This part closes the top of a lifting robot's round body, 250 mm across, and ties its frame together. From the body's axis, with all supports ending in one plane, it meets a spine (M8 threads at x ±44, y 100; 5 mm dowels at ±65, 94.5, standing 10 mm up), four posts (M5 threads at radius 115.9 mm, at 8°, 172°, 188° and 352°) and a plate's lip (M4 threads at ±30, −86). A 112 mm column slides through the middle, and a separate gap ring, 196 mm across and 3 mm thick, lies flush on top under six M3 screws at 90 mm radius. Four bumpers with 7 mm M5 studs hang below at (±51, 53) and (±67, 53), and together push up with about 2.7 kN in an overrun. Two M8 eyebolts must lift the 45 kg robot. Nothing may rise over 17 mm above the supports. 300 a year.

The part is a flat disc with many accurate holes, so I mill it from 6061-T6 plate and nickel-plate it.

The bumpers settle the thickness. Their blind M5 threads, with drill point, go about 10.2 mm deep from below, under the 3 mm recess for the gap ring. At 15 mm overall, 12 mm remain there, and 1.8 mm of metal closes each thread. That also keeps the top 2 mm below the height limit.

The bore is 120 mm, 4 mm clear of the column all round, because the gap ring does the sealing. Its recess is 197 mm across.

All screw heads are sunk. The M8 counterbores are 8.5 mm deep and leave 6.5 mm under the heads; they lie just outside the recess. The lip's M4 screws are countersunk in the recess floor, where the gap ring hides them. The dowel holes are blind, 11 mm from below. The eyebolt threads run through the full 15 mm at x ±111, outside the recess.

The model, in CadQuery:

```python
"""Top ring."""

from math import cos, radians, sin, tan
import cadquery as cq

PITCH = {3: 0.5, 4: 0.7, 5: 0.8, 6: 1, 8: 1.25}
TAP_DRILL = {3: 2.5, 4: 3.3, 5: 4.2, 6: 5, 8: 6.8}
CLEARANCE = {3: 3.4, 4: 4.5, 5: 5.5, 6: 6.6, 8: 9}
COUNTERBORE = {3: 6.5, 4: 8, 5: 9.5, 6: 11, 8: 15}
SUNK_HEAD = 2.24  # ISO 10642, times the thread
DRILL_POINT = 140
SLIP = 0.02
EDGE = 0.8
BODY_R = 125
RING_T = 15
SEAL_R, SEAL_T, SEAL_SCREW_R = 98, 3, 90
POST_R = 115.9
POST_ANGLE = 8
EYEBOLT_X = 111  # two M8 threads for eyebolts, plugged in service
PLATE_TOPS = [(-30, -86), (30, -86)]
SPINE_SCREWS, SPINE_DOWELS = [(-44, 100), (44, 100)], [(-65, 94.5), (65, 94.5)]
RAIL_X = 58
BUMPERS = [(s * (RAIL_X + x), 53) for s in (-1, 1) for x in (-7, 9)]
COLUMN_D = 112


def polar(r, angle):
    return r * cos(radians(angle)), r * sin(radians(angle))


POST_ANGLES = [POST_ANGLE, 180 - POST_ANGLE, 180 + POST_ANGLE, -POST_ANGLE]
POSTS = [polar(POST_R, a) for a in POST_ANGLES]
EYEBOLTS = [(-EYEBOLT_X, 0), (EYEBOLT_X, 0)]


def blind_holes(points, *steps):
    """Holes up from the underside whose wall runs through the steps (diameter, depth), and ends in a drill point."""
    d, depth = steps[-1]
    tip = depth + d / 2 * tan(radians(90 - DRILL_POINT / 2))
    tool = (
        cq.Workplane("XZ")
        .polyline([(0, 0), *((d / 2, z) for d, z in steps), (0, tip)])
        .close()
        .revolve(360, (0, 0, 0), (0, 1, 0))
        .val()
    )
    return cq.Workplane("XY").pushPoints(points).eachpoint(lambda loc: tool.moved(loc))


def tapped(points, m, engaged):
    """A blind thread for a screw that goes in so far."""
    full = engaged + 1.5 * PITCH[m]
    return blind_holes(points, (m, 0), (m, full), (TAP_DRILL[m], full), (TAP_DRILL[m], full + 1.6 * PITCH[m]))


def reamed(points, d, depth):
    core = round(d - 0.2, 1)
    return blind_holes(points, (d + 0.6, 0), (d, 0.3), (d, depth), (core, depth), (core, depth + 0.6))


top = cq.Workplane("XY", origin=(0, 0, RING_T))
seat = cq.Workplane("XY", origin=(0, 0, RING_T - SEAL_T))

ring = (
    cq.Workplane("XY")
    .circle(BODY_R)
    .extrude(RING_T)
    .edges("%CIRCLE")
    .chamfer(EDGE)
    .copyWorkplane(top)
    .hole(COLUMN_D + 8)
    .copyWorkplane(top)
    .circle(SEAL_R + 0.5)
    .cutBlind(-SEAL_T)
)

ring = (
    ring.copyWorkplane(seat)
    .polarArray(SEAL_SCREW_R, 0, 360, 6)
    .hole(3)
    .copyWorkplane(seat)
    .pushPoints(PLATE_TOPS)
    .cskHole(CLEARANCE[4], SUNK_HEAD * 4, 90)
)

ring = (
    ring.copyWorkplane(top)
    .pushPoints(SPINE_SCREWS)
    .cboreHole(CLEARANCE[8], COUNTERBORE[8], 8.5)
    .copyWorkplane(top)
    .pushPoints(POSTS)
    .cboreHole(CLEARANCE[5], COUNTERBORE[5], 5.5)
    .cut(reamed(SPINE_DOWELS, 5 + SLIP, 11))
    .cut(tapped(BUMPERS, 5, 7))
    .copyWorkplane(top)
    .pushPoints(EYEBOLTS)
    .hole(8)
)

result = ring
```
